For a two-pole, 50 Hz pump motor that gives 3.8 Nm at 2,800 rpm, this part carries the magnetic flux through the rotor. It turns inside a stator of 65 mm bore, 90 long, with 24 slots, and sits on a magnetic steel shaft of 25.03 mm up to a shoulder. An aluminium cage is cast into it, with bars that run from end to end, and the motor must start from any position. The yearly need is 20,000.

The flux in the rotor alternates, so a solid core would heat up with eddy currents. The core is a stack of 180 stamped sheets of M400-50A, each 0.5 mm thick, interlocked in the tool.

It is ground to 64.4 mm, which leaves an air gap of 0.3 all round. The bore is 25.00, so it grips the shaft by 0.03. Heating it by 230 K opens the bore by about 0.07, enough to slide it on.

Eighteen slots taper inward, so the teeth between them stay 4.2 mm wide and carry the flux evenly. The slots are closed by a 0.5 mm bridge at the rim, which keeps the molten aluminium in. Inside them 6.4 mm of steel remains, and the magnetic shaft adds to it.

The stack is twisted by 20°, one slot pitch, so that no bar lines up with a stator slot along its whole length and the rotor does not lock at standstill.

The model, in build123d:

```python
"""Rotor core."""

from math import cos, radians, sin
from build123d import *

STACK_L = 90
STATOR_BORE = 65
AIR_GAP = 0.3
SLOTS = 24
SLOT_R = 3.85
SLOT_FLANK = 9.9
BARS = 18
BAR_CENTRE = 28.8
BAR_R = 2.9
BAR_FLANK = 9.5
SKEW = 20
ROTOR_D = STATOR_BORE - 2 * AIR_GAP
ROTOR_BORE = 25


def turned(*corners, inset=0):
    """A solid of revolution through corners (r, z) or (r, z, radius), made smaller all round by inset."""
    with BuildPart() as body:
        with BuildSketch(Plane.XZ) as section:
            Polygon(*[c[:2] for c in corners], align=None)
            for r, z, radius in (c for c in corners if len(c) == 3):
                fillet(section.vertices().sort_by_distance((r, z))[0], radius)
            if inset:
                offset(amount=-inset, kind=Kind.INTERSECTION)
            split(bisect_by=Plane.YZ)
        revolve(axis=Axis.Z)
    return body.part


def ring(bore, outside, length, z=0):
    return turned((bore / 2, z), (outside / 2, z), (outside / 2, z + length), (bore / 2, z + length))


def slot_outline(inset=0, flank=SLOT_FLANK, radius=SLOT_R, count=SLOTS):
    """A slot about the centre of its round end; the teeth between slots are parallel."""
    r, a = radius - inset, radians(180 / count)
    x, y = -r * sin(a), r * cos(a)
    mouth_x, mouth_y = x - flank * cos(a), y - flank * sin(a)
    with BuildSketch() as slot:
        with BuildLine():
            ThreePointArc((x, -y), (r, 0), (x, y))
            Polyline((x, y), (mouth_x, mouth_y), (mouth_x, -mouth_y), (x, -y))
        make_face()
    return slot.sketch


def rotor_bars():
    """Skewed by one pitch, so that the rotor starts from any position."""
    section = Pos(BAR_CENTRE) * slot_outline(0, BAR_FLANK, BAR_R, BARS).face()
    bar = Solid.extrude_linear_with_rotation(section, (0, 0, 0), (0, 0, STACK_L), SKEW)
    return [p * bar for p in PolarLocations(0, BARS)]


with BuildPart() as core:
    add(ring(ROTOR_BORE, ROTOR_D, STACK_L))
    add(rotor_bars(), mode=Mode.SUBTRACT)

result = core.part
```
